Fuses and electronics in a drone's side bay are reached through an opening in its flat top deck, and this part shuts it against dust and loose objects. The opening is 124 mm wide and 152 mm long with 10 mm corner radii. From its middle, the deck has M3 threads at ±45 mm across and ±82.5 mm lengthwise. A hatch catch begins 93 mm from the middle at one end and a corner plate 97 mm from it at the other. It carries no load but rotor wash and handling. 120 a year.

Only a flat lid is asked for, removable with one key. I cut it by laser from 1.5 mm 5052-H32 sheet and paint it.

At 150 × 178 mm it laps the opening by 13 mm all round, which puts the screws in the middle of the ledge, 6.5 mm from the cover's edge. Lengthwise it ends 4 mm short of the catch. The 20 mm corner radii leave no sharp points for hands.

Four screws are enough for a plate of about 0.1 kg. Their holes are 3.4 mm, a normal clearance for M3, since all four lie close together in one deck.

The model, in FreeCAD:

```python
"""Bay cover."""

import FreeCAD as App
import Part
from FreeCAD import Vector

CLEAR = {3: 3.4, 4: 4.5, 5: 5.5, 6: 6.6, 8: 9}
PLATE = 1.5
COVER_W = 150
COVER_L = 178
COVER_R = 20
COVER_SCREWS = [(x, y) for x in (-45, 45) for y in (-82.5, 82.5)]


def through(points, d, thickness):
    """Holes through a flat piece that lies on z = 0."""
    return [Part.makeCylinder(d / 2, thickness + 2, Vector(x, y, -1)) for x, y in points]


part = Part.makeBox(COVER_W, COVER_L, PLATE, Vector(-COVER_W / 2, -COVER_L / 2, 0))
corners = [e for e in part.Edges if abs(e.CenterOfMass.z - PLATE / 2) < 1e-6]
part = part.makeFillet(COVER_R, corners)
part = part.cut(through(COVER_SCREWS, CLEAR[3], PLATE))

result = part
Part.show(result)
```
